When a sprung gripper has given way by 10 mm, this part ends the travel. It sits on an aluminium plug, whose seat is the datum, and is clamped there with about 500 N by a stem's shoulder, a hexagon 5 mm across flats, 3 mm above the datum; the stem's 4 mm shank passes through. A fixed pilot, 6.8 mm outside and 6 mm at its mouth, waits 13 mm above the datum. The buffer spring, 7 mm inside, stands around the part and needs centring. Below the datum a gland narrows from 6.2 to 5.6 mm over 0.8 mm and ends at 2.2 mm; the part must push an O-ring 4 x 1 past that taper and keep it in. It works greased, in dry surroundings, and 3,000 are needed each year.

One small turned ring does three jobs: stop, spring guide and gland cover. Nickel-plated brass suits it, since it turns cleanly and takes the clamp load.

- Its height of 3 mm leaves exactly 10 mm to the pilot.
- The outside is 6.8 mm, 0.1 mm a side inside the spring, and matches the pilot, so the two meet face to face.
- A nose of 5.5 mm, 0.8 mm long, reaches through the gland's taper and pushes the O-ring into the straight bore. It leaves 1.4 mm of height for a 1 mm cord.
- The 4.1 mm bore clears the shank, with a countersink at the top.

The ring bears on the plug only between 6.2 and 6.8 mm, an area of 6.1 mm². At 500 N that is 82 MPa. On top, the countersink leaves the hexagon 5.75 mm², or 87 MPa. The metals carry both.

The model, in CadQuery:

```python
"""Stop collar. Origin in the face that bears on the plug."""

import cadquery as cq

GLAND_LEAD = 0.8
SHANK_HOLE_D = 4.1  # passes the stem's plain shank
COLLAR_HEIGHT = 3
COLLAR_NOSE_D = 5.5  # pushes the stem seal past the gland's lead-in
PILOT_D = 6.8  # pilot and stop collar centre the spring
DEBURR = 0.1
EDGE = 0.2
COUNTERSINK = 90

collar = (
    cq.Workplane("XY")
    .circle(PILOT_D / 2)
    .extrude(COLLAR_HEIGHT)
    .faces(">Z")
    .edges()
    .chamfer(DEBURR)
    .faces("<Z")
    .workplane()
    .circle(COLLAR_NOSE_D / 2)
    .extrude(GLAND_LEAD)
    .faces(">Z")
    .workplane()
    .cskHole(SHANK_HOLE_D, SHANK_HOLE_D + 2 * EDGE, COUNTERSINK)
)

result = collar
```
